The upper run of a bandsaw blade passes through a U-shaped channel of 2 mm aluminium sheet with a long lid on its open side. The lid's hinges need something to be riveted to.

- The channel's upper wall ends in a plain edge, 1,868 mm long. Its outer face is the datum.
- Wheel housings stand at both ends, 1,870 mm apart.
- The hinge line is 28.5 mm from the datum, and the lid starts just beyond it.
- Four hinges sit 300 and 875 mm to each side of the middle. Each fixed leaf takes two 4 mm rivets, 34 mm apart and 9 mm from the hinge line.
- The lid weighs about 1 kg and swings 120°.
- Ten a year.

The lid is light, so a flat strip of the channel's own thickness is enough: 2 mm aluminium 5052, welded along the edge of the upper wall. The channel then stays a simple U with two bends, and the strip stiffens its free edge.

The strip is 28 mm wide and ends 0.5 mm short of the hinge line, which leaves a narrow seam to the lid. At 1,868 mm it has 1 mm of play to each wheel housing.

Eight holes of 4.2 mm take the rivets. They lie 19.5 mm from the channel's outer face and 8.5 mm from the strip's free edge, about two rivet diameters, so they don't tear out. The laser cuts them with the outline, so the four hinges line up without marking out. Powder coating follows the welding.

The part in CadQuery (millimetres):

```python
"""Hinge strip."""

import cadquery as cq


def both(v):
    return -v, v


THROAT = 935
SKIN = 2
STRIP = 28
SEAM = 1
RIVET = 4

HINGES_AT = (-875, -300, 300, 875)
HINGE_HOLES = (17, 9)

RETURN_HALF = THROAT - SEAM

hinge_rivets = [(x + dx, -STRIP - SEAM / 2 + HINGE_HOLES[1]) for x in HINGES_AT for dx in both(HINGE_HOLES[0])]

strip = (
    cq.Workplane("XY")
    .center(0, -STRIP / 2)
    .box(2 * RETURN_HALF, STRIP, SKIN, centered=(True, True, False))
    .faces(">Z")
    .workplane(origin=(0, 0, 0))
    .pushPoints(hinge_rivets)
    .hole(RIVET + 0.2)
)

result = strip
```
